I need the floor, front and rear of a robot's control box, 60 a year. Two end panels of 1.5 mm sheet close it, with their outer faces at x = ±228 and top flanges that reach in to x = ±216; outside depth is 340. Datum: centre of the underside. The lid's underside lies at z = 278.5, on foam squeezed to 2 mm, and carries 60 N.

Floor: M6 deck screws on 420 x 260, M6 tray mounts on 260 x 250, a 30 mm cable hole at (95, 15).

Front, seen from outside (x, z): M20 glands at (182, 55), (152, 70), (152, 40); M3 hinge screws at x ±94 and ±116, z 248.

Rear, likewise: 22 mm switches at (150, 200), (70, 200), (0, 130), (−65, 85), (−125, 85); M20 socket (0, 200); M16 gland (190, 45); M3 latch screws at x ±175 and ±205, z 236; 80 mm filters: fan (−110, 165), outlet (105, 95), M4 on a 71.5 square.

Rain and mud.

One 1.5 mm blank of DC01, laser cut and bent to a U, gives floor, front and rear together. Only the two end panels are left to weld, and the floor has no seam along front or rear where water could enter. Powder coating follows the welding.

Each wall ends in a 12 mm flange turned inward, 276.5 mm up. It stiffens the long free edge and gives the foam a flat seat. The flanges are 432 mm long, so they fit between those of the end panels.

At this thickness a tapped M3 hole would have three threads. Hinges, latches and the air outlet therefore get holes for press-in nuts. Switches and glands pass plain holes 0.4 mm over their threads.

Air passes only behind the two filters, through seven slots each, 5 mm high. They shorten from 72 to 49.5 mm toward top and bottom, to stay within the fan's circle.

CAD program (CadQuery, mm):

```python
"""Box body. Its flanges lie between those of the sides; the corners are welded shut."""

import cadquery as cq

CLEAR = {2.5: 2.9, 3: 3.4, 4: 4.5, 5: 5.5, 6: 6.6, 8: 9, 10: 11, 16: 17}
CLINCH = {3: (4.2, 6.3, 1.5), 4: (5.4, 7.9, 2), 5: (6.4, 8.7, 2), 6: (8.7, 11, 4)}  # self-clinching nuts, for the threads in sheet: hole, body, height
GASKET_GAP = 2
SCREW_X = 130
BOX_W = 456
BOX_H = 280
BOX_D = 340
BOX_T = 1.5
LID_SKIRT = 22
WALL_H = BOX_H - BOX_T - GASKET_GAP
BOX_FLANGE = 12
HINGE_X = 105
HINGE_HOLES = (22, 10)
LATCH_X = 190
LATCH_Z = 236
LATCH_PITCH = 30
ENTRIES = ((182, 55, 20), (152, 70, 20), (152, 40, 20))  # glands in the front wall: x, height, thread. The cameras' moulded plugs pass theirs, whose seals are split
BOX_SCREWS = (420, 260)
DAMPERS = (2 * SCREW_X, 250)
WAY_D = 30
WAY_XY = (95, 15)
STOP_AT, ISOLATOR_AT, CHARGE_AT, RESET_AT, AERIAL_ENTRY = (150, 200), (70, 200), (0, 200), (0, 130), (190, 45, 16)  # in the rear wall
RELEASE_AT, SELECTOR_AT = (-65, 85), (-125, 85)  # the brake release, in the rear wall
FAN_AT = (-110, 165)
OUTLET_AT = (105, 95)
FAN_PITCH = 71.5


def corners(w, d):
    return [(x * w / 2, y * d / 2) for x in (-1, 1) for y in (-1, 1)]


BOX_IN, WALL_TOP = BOX_W / 2 - BOX_T, WALL_H - 2 * BOX_T  # where the flanges' bends begin
HINGE_Z = BOX_H - LID_SKIRT
FLOOR = cq.Workplane("XY", origin=(0, 0, BOX_T))
FRONT_WALL = cq.Workplane("XZ", origin=(0, -BOX_D / 2, 0))  # its y is up
REAR_WALL = cq.Workplane(cq.Plane(origin=(0, BOX_D / 2, 0), xDir=(-1, 0, 0), normal=(0, 1, 0)))
FAN_BOLTS, OUTLET_BOLTS = [[(at[0] + x, at[1] + y) for x, y in corners(FAN_PITCH, FAN_PITCH)] for at in (FAN_AT, OUTLET_AT)]
LATCH_BOLTS = [(s * LATCH_X + t * LATCH_PITCH / 2, LATCH_Z) for s in (-1, 1) for t in (-1, 1)]


def hinge_bolts(leaf):
    return [(s * HINGE_X + t * HINGE_HOLES[0] / 2, HINGE_Z + leaf * HINGE_HOLES[1]) for s in (-1, 1) for t in (-1, 1)]


# the bent sheet: full width up to the flanges' bends, narrower above them
upright = (
    cq.Workplane("XY")
    .box(2 * BOX_IN, BOX_D, WALL_TOP, centered=(True, True, False))
    .edges("|X and <Z")
    .fillet(2 * BOX_T)
)
flanged = (
    cq.Workplane("XY")
    .box(BOX_W - 2 * BOX_FLANGE, BOX_D, WALL_H, centered=(True, True, False))
    .edges("|X")
    .fillet(2 * BOX_T)
)
inside = (
    cq.Workplane("XY")
    .box(BOX_W, BOX_D - 2 * BOX_T, WALL_H - 2 * BOX_T, centered=(True, True, False))
    .edges("|X")
    .fillet(BOX_T)
    .translate((0, 0, BOX_T))
)
mouth = cq.Workplane("XY").box(BOX_W, BOX_D - 2 * BOX_FLANGE, 4 * BOX_T).translate((0, 0, WALL_H))
body = upright.union(flanged).cut(inside).cut(mouth)

body = (
    body.copyWorkplane(FLOOR)
    .pushPoints(corners(*BOX_SCREWS) + corners(*DAMPERS))
    .hole(CLEAR[6], BOX_T)
    .copyWorkplane(FLOOR)
    .pushPoints([WAY_XY])
    .hole(WAY_D, BOX_T)
)

for wall, entries in ((FRONT_WALL, ENTRIES), (REAR_WALL, [AERIAL_ENTRY])):
    for x, z, m in entries:
        body = body.copyWorkplane(wall).pushPoints([(x, z)]).hole(m + 0.4, BOX_T)

for wall, places, d in (
    (REAR_WALL, [STOP_AT, ISOLATOR_AT, RESET_AT, RELEASE_AT, SELECTOR_AT], 22.4),
    (REAR_WALL, [CHARGE_AT], 20.4),
    (REAR_WALL, FAN_BOLTS, CLEAR[4]),
    (FRONT_WALL, hinge_bolts(-1), CLINCH[3][0]),
    (REAR_WALL, LATCH_BOLTS, CLINCH[3][0]),
    (REAR_WALL, OUTLET_BOLTS, CLINCH[4][0]),
):
    body = body.copyWorkplane(wall).pushPoints(places).hole(d, BOX_T)

# grilles behind the two filters
for k in range(-3, 4):
    body = (
        body.copyWorkplane(REAR_WALL)
        .pushPoints([(x, z + 9 * k) for x, z in (FAN_AT, OUTLET_AT)])
        .slot2D(72 - 2.5 * k * k, 5)
        .cutBlind(-BOX_T)
    )

result = body
```
